Two windings of opposite hand share this magnetic loop in a 15 A mains choke. Each makes 11 passes and must reach 0.35 mH at 25 °C. From the loop's centre, with z up, the coils stand upright at y = ±8.75 mm. The inside of each turn is a rounded slot, 8.4 mm in x by 10.3 mm in y with 4.2 mm end radii, and should rest on the loop. The passes stack 24.6 mm high, and the coils are 3.0 mm apart in the middle. A divider's tongue, 25.0 mm high, passes between them along x with at least 0.3 mm of play in all, and its shoulders stop 3.95 mm in front of the centre. The underside stands on a flat base. Leakage puts 8.5 µWb along each coil at the current's crest, at up to 125 °C. The wire's enamel must not be cut, nor may the loop connect the windings electrically. Height is limited to 40 mm; 200,000 a year.

A closed loop without joints gives the most inductance from 11 passes, so I press it in one piece from MnZn ferrite of permeability 7,000, along the window's axis, and sinter it. The path is about 88 mm with a mean 46 mm², which gives 0.56 mH, or 0.42 mH at 25% less permeability.

Legs of 7 x 7.5 mm with 1.5 mm edges have 50.6 mm². The leakage makes 8.5 / 50.6 = 0.17 T there, so the grade must hold 0.27 T hot. It nearly vanishes mid-yoke, so the yokes are 5 mm.

Ferrite conducts slightly. A 0.2 mm epoxy coat goes on after tumbling, and the turns then rest on four rounded edges. Coated, the 10.5 x 26 mm window is 25.6 mm high. Firing 1% small still leaves the tongue over 0.3 mm.

Outer corners of 7.5 mm radius and window corners of 2.5 mm carry the section smoothly from leg to yoke.

The model, in FreeCAD:

```python
"""Core. One closed ferrite loop, pressed along X; the round edges spare coat and enamel."""

import FreeCAD as App
import Part
from FreeCAD import Vector

CORE_W, CORE_H, CORE_D = 24.5, 36, 7.5
CORE_R = 7.5
CORE_EDGE = 1.5
WINDOW_W, WINDOW_H, WINDOW_R = 10.5, 26, 2.5  # coated and fired 1% small, it is 0.7 higher than the winding
coat = 0

depth = CORE_D + 2 * coat


def rounded_block(w, h, r):
    """A block centred on the origin, w along Y and h along Z, its edges along X rounded."""
    block = Part.makeBox(depth, w, h, Vector(-depth / 2, -w / 2, -h / 2))
    return block.makeFillet(r, [e for e in block.Edges if abs(e.CenterOfMass.x) < 0.01])


core = rounded_block(CORE_W + 2 * coat, CORE_H + 2 * coat, CORE_R + coat)
core = core.cut(rounded_block(WINDOW_W - 2 * coat, WINDOW_H - 2 * coat, WINDOW_R - coat))
rims = [e for e in core.Edges if abs(e.CenterOfMass.x) > depth / 2 - 0.01]
core = core.makeFillet(CORE_EDGE + coat, rims)

result = core
Part.show(result)
```
